This is the working surface of a welding fixture table, on which heavy workpieces are clamped.

- From the table's centre, the side plates under it have outer faces at y = ±500 mm and the end plates at x = ±750 mm; all are 13 mm thick. Four 10 mm ribs cross below at x = ±150 and ±450 mm. All are welded to it.
- Clamping elements have 28 mm shanks and a 100 mm pitch both ways, starting 50 mm from the edges.
- A workpiece of 20 kN may stand on four feet, one of them midway between two ribs.
- The finished surface is flat within 0.2 mm.
- Welders place parts by eye as well as by pins.
- Weld spatter falls on it daily and is scraped off; hands slide over its edges.
- 120 are needed a year.

The table needs a flat, hard-wearing face with accurate holes, on a frame that welding will distort. I laser cut the plate from 20 mm S355 and finish it only after the table is welded and stress relieved, so that it stays flat: 2 mm is faced off, leaving 18, and the 150 holes are bored in the same set-up.

One foot brings 5 kN to the middle of a 300 mm bay. Taken as a simply supported strip 300 mm wide, the moment is 375 N m. At the row of holes 216 mm of width is left, so the stress is 375,000 / (216 x 18² / 6) = 32 MPa.

Each hole has a 1 mm chamfer that leads the shank in. Lines 0.3 mm deep, midway between the holes, help to place parts by eye. The upper edges and the plate's four upright corners are broken by 0.5 mm for the hands: with the upper edges alone, a hand that slides round a corner would still meet a sharp edge 18 mm high. The face is oiled, since paint wouldn't survive scraping.

CAD program (CadQuery, mm):

```python
"""Table top."""

import cadquery as cq

PLATE_BREAK = 0.5

TABLE_X = 1500
TABLE_Y = 1000
TOP_T = 18
TABLE_HOLE, TABLE_PITCH, TABLE_CHAMFER = 28, 100, 1  # system 28 fixture holes
GRID_DEEP = 0.3

COLUMNS, ROWS = TABLE_X // TABLE_PITCH, TABLE_Y // TABLE_PITCH

top = (
    cq.Workplane("XY")
    .box(TABLE_X, TABLE_Y, TOP_T, centered=(True, True, False))
    .edges("|Z or >Z")
    .chamfer(PLATE_BREAK)  # upright corners and upper edges; the four lower edges lie in seams
    .faces(">Z")
    .workplane(origin=(0, 0, TOP_T))
    .rarray(TABLE_PITCH, TABLE_PITCH, COLUMNS, ROWS)
    .cskHole(TABLE_HOLE, TABLE_HOLE + 2 * TABLE_CHAMFER, 90)
)

for plane, lines in (("XZ", COLUMNS - 1), ("YZ", ROWS - 1)):
    grooves = (
        cq.Workplane(plane, origin=(0, 0, TOP_T))
        .rarray(TABLE_PITCH, TABLE_PITCH, lines, 1)
        .polygon(4, 2 * GRID_DEEP)
        .extrude(TABLE_X, both=True)
    )
    top = top.cut(grooves)

result = top
```
